- Houses the power electronics of a battery-driven field carrier, under its load deck.
- Stands on a shelf with four M6 bolts at x = ±100, y = ±20 mm (datum: the pattern's middle, on the shelf; the front is toward -y). The shelf is 80 mm deep, y = ±40; in front of it the box's floor is free from below.
- The deck's lowest tube is 147 mm above the shelf. A separate lid must come off upwards in that room.
- Contents: two motor drivers, 130 x 84 x 32 mm, each losing about 40 W at full power through its back, with M4 screws 100 mm apart; a controller board, 150 x 76 mm, with posts at 140 x 66 mm; a contactor 62 mm high, a converter, two fuses and a bus bar, screwed down from below.
- Cables all arrive from the front: six through M16 glands, three through M25 glands, and one M16 panel socket.
- Rain to IPX3, dust, vibration.
- Yearly need: 100.

The drivers' 80 W has to leave through the walls, so I fold the box from 2 mm aluminium and bolt one driver flat against each end wall. The floor and four walls come from one laser-cut blank, which needs no tool at this volume. The corner seams are closed with sealant after coating.

The box is 310 x 185 mm and 120 mm high. That leaves 27 mm to the deck's tube for a lid and its removal. The drivers' screws sit 54 mm up, so the drivers end at 96 mm, below the holes for the lid's clinch nuts at 111 mm.

All ten cable openings are in the front wall. In a single row their nuts would fill about 286 of the 310 mm, too tight for a spanner, so I set them in two rows. The controller board stands on posts between the shelf bolts. The other floor units stand in front of it, near the cable entries.

The model, in CadQuery:

```python
"""Control box. Its front faces -y. The origin is the middle of the floor's underside; the brief's datum lies at (0, 44, 0)."""

import cadquery as cq

SIDES = (1, -1)  # left, right
CONTROL = (310, 185, 120)
CONTROL_T = 2
CONTROL_BOLTS = [(x, y) for x in (-100, 100) for y in (24, 64)]
LID_SCREW_Y, LID_SCREW_DOWN = 60, 9
DRIVER_Y = 8
DRIVER_Z = 54
DRIVER_SCREWS = 50
GLANDS = [(x, 88, 16) for x in (-130, -38, 38, 130)] + [(x, 52, 16) for x in (-38, 38)] + [(-76, 52, 25), (76, 52, 25), (0, 86, 25)]  # x, z, thread
BULKHEAD = (-96, 88, 16)
FLOOR_UNITS = {"fuse": (78, -42, 22), "contactor": (0, -38, 22), "converter": (-76, -42, 26), "control fuse": (78, -12, 20), "minus bar": (-76, -7, 33)}  # x, y, half the distance of their screws
BOARD_AT = (0, 44)
BOARD_HOLES = [(x, y) for x in (-70, 70) for y in (-33, 33)]


def channel(plane, width, leg, t):
    """A bent U with its back's outside on y = 0 and its legs toward +y; inside radius t."""
    return (
        cq.Workplane(plane)
        .moveTo(0, 0)
        .lineTo(width / 2 - 2 * t, 0)
        .tangentArcPoint((2 * t, 2 * t))
        .lineTo(width / 2, leg)
        .lineTo(width / 2 - t, leg)
        .lineTo(width / 2 - t, 2 * t)
        .tangentArcPoint((-t, -t))
        .lineTo(0, t)
        .mirrorY()
    )


def drills(plane, holes, depth):
    """Cylinders (x, y, diameter) that rise from the workplane."""
    for x, y, d in holes:
        plane = plane.moveTo(x, y).circle(d / 2)
    return plane.extrude(depth)


def folded_tray(length, width, height, t):
    """A floor on z = 0 with four walls folded up."""
    along = channel("YZ", width, height, t).extrude(length / 2 - 3 * t, both=True)
    across = channel("XZ", length, height, t).extrude(width / 2 - 3 * t, both=True)
    upper = cq.Workplane("XY").workplane(offset=3 * t)
    long_walls = (
        upper.pushPoints([(0, s * (width - t) / 2) for s in SIDES])
        .rect(length - 2 * t - 1, t)
        .extrude(height - 3 * t)
    )
    short_walls = (
        cq.Workplane("XY")
        .workplane(offset=3 * t)
        .pushPoints([(s * (length - t) / 2, 0) for s in SIDES])
        .rect(t, width - 2 * t - 1)
        .extrude(height - 3 * t)
    )
    return along.union(across).union(long_walls).union(short_walls)


def floor_screws():
    return [(x + s * half, y) for x, y, half in FLOOR_UNITS.values() for s in SIDES]


# The corners' seams of box and lid are closed with sealant after coating, and the box's reliefs drain it; drawn open
(length, width, height), t = CONTROL, CONTROL_T
floor = [(*spot, 6.6) for spot in CONTROL_BOLTS] + [(*spot, 4.5) for spot in floor_screws()] + [(BOARD_AT[0] + x, BOARD_AT[1] + y, 4.2) for x, y in BOARD_HOLES]
walls = [(k * LID_SCREW_Y, height - LID_SCREW_DOWN, 5.4) for k in SIDES] + [(DRIVER_Y + k * DRIVER_SCREWS, DRIVER_Z, 4.5) for k in SIDES]
front = [(x, z, d + 0.2) for x, z, d in [*GLANDS, BULKHEAD]]

result = (
    folded_tray(length, width, height, t)
    .cut(drills(cq.Workplane("XY"), floor, t))
    .cut(drills(cq.Workplane("YZ").workplane(offset=-length / 2), walls, length))
    .cut(drills(cq.Workplane("XZ").workplane(offset=width / 2), front, -t))
)
```
